A deep-towed sonar body needs a housing in which six cables meet, at 300 V and at seawater depths to 3,000 m; two are built a year. It is filled with oil that a compensator in the lid keeps 0.5 bar above the sea. Three bulkhead connectors face forward and three aft, each with a 7/16-20 UNF stud 25.4 mm long, at least 35 mm apart for their plugs. A terminal strip, 16.5 x 47 x 13 mm, stands inside on two M2.5 screws 32 mm apart. The round lid is 148 mm across and 12 mm thick, with eight M5 screws on a 136 mm circle and an O-ring of 116 mm bore and 4 mm cord. The deck below has four M6 tapped holes on a 124 mm square. The lid must stay shut while the unit is taken off its deck.

With oil inside, the walls hold only 0.5 bar, about 570 N on the lid over the seal's circle. So acetal will do: it insulates, doesn't corrode and mills easily. The box is cut from a 150 x 150 x 70 mm block.

A round room, 108 mm across with a 12 mm floor, suits a round seal and holds 0.53 litres. The O-ring groove is 5.4 mm wide and 3.1 mm deep, which squeezes the cord by 0.9 mm.

Connectors sit at 38 mm pitch, 42 mm up. The wall is 21 mm at the middle port and thicker at the others, so the ports are drilled 45 mm deep to reach the room. Their tops stay 5 mm below the lid screws' pilot holes.

The hold-down screws go in the corners, in 14 mm wells outside the lid's edge, so the box comes off its deck still sealed. Each bears on a 14 mm foot.

CAD program (OpenSCAD, mm):

```openscad
// Junction box.

$fn = 96;

PORT_D = 11.11;
PORT_DRILL = 9.9;
PORT_THREAD = 28;
JUNCTION = [150, 150, 70];
JUNCTION_ROOM_D = 108;
JUNCTION_FLOOR = 12;
JUNCTION_CORNER = 8;
JUNCTION_PORT_Y = [-38, 0, 38];
JUNCTION_PORT_Z = 42;
JUNCTION_PORT_L = 45;
// four screws of its own hold it down, clear of the lid
JUNCTION_BOLT_AT = 62;
JUNCTION_WELL_D = 14;
JUNCTION_FOOT = 14;
LID_PCD = 136;
LID_SCREWS = 8;
LID_THREAD = 15;
// squeezed 0.9 mm, of which depth and cold take 0.06
LID_RING = [116, 4];
LID_GROOVE_W = 5.4;
LID_GROOVE_DEPTH = 3.1;
STRIP_SCREW_Y = 16;
CLEAR_M6 = 6.6;
PITCH_M2_5 = 0.45;
PITCH_M5 = 0.8;
STRIP_THREAD = 7;
LID_GROOVE = [LID_RING[0] + LID_RING[1] - LID_GROOVE_W, LID_RING[0] + LID_RING[1] + LID_GROOVE_W];
eps = 0.01;

// A hole down from z = 0.
module hole(d, depth) {
    translate([0, 0, -depth])
        cylinder(d = d, h = depth + eps);
}

// A tapped hole down from z = 0, over its deeper pilot hole.
module blind_thread(d, pitch, depth) {
    hole(d, depth);
    hole(d - pitch, depth + 3 * pitch);
}

module lid_groove() {
    translate([0, 0, -LID_GROOVE_DEPTH])
        linear_extrude(LID_GROOVE_DEPTH + eps)
            difference() {
                circle(d = LID_GROOVE[1], $fn = 240);
                circle(d = LID_GROOVE[0], $fn = 240);
            }
}

module port() {
    hole(PORT_D, PORT_THREAD);
    hole(PORT_DRILL, JUNCTION_PORT_L);
}

difference() {
    linear_extrude(JUNCTION[2])
        offset(r = JUNCTION_CORNER)
            square([JUNCTION[0] - 2 * JUNCTION_CORNER, JUNCTION[1] - 2 * JUNCTION_CORNER], center = true);

    translate([0, 0, JUNCTION[2]]) {
        lid_groove();
        hole(JUNCTION_ROOM_D, JUNCTION[2] - JUNCTION_FLOOR, $fn = 240);

        for (sx = [-1, 1], sy = [-1, 1])
            translate([sx * JUNCTION_BOLT_AT, sy * JUNCTION_BOLT_AT, 0]) {
                hole(JUNCTION_WELL_D, JUNCTION[2] - JUNCTION_FOOT);
                hole(CLEAR_M6, JUNCTION[2] + eps);
            }

        for (k = [0 : LID_SCREWS - 1])
            rotate([0, 0, (180 + 360 * k) / LID_SCREWS])
                translate([LID_PCD / 2, 0, 0])
                    blind_thread(5, PITCH_M5, LID_THREAD);
    }

    for (side = [-1, 1], y = JUNCTION_PORT_Y)
        translate([side * JUNCTION[0] / 2, y, JUNCTION_PORT_Z])
            rotate([0, side * 90, 0])
                port();

    for (side = [-1, 1])
        translate([0, side * STRIP_SCREW_Y, JUNCTION_FLOOR])
            blind_thread(2.5, PITCH_M2_5, STRIP_THREAD);
}
```
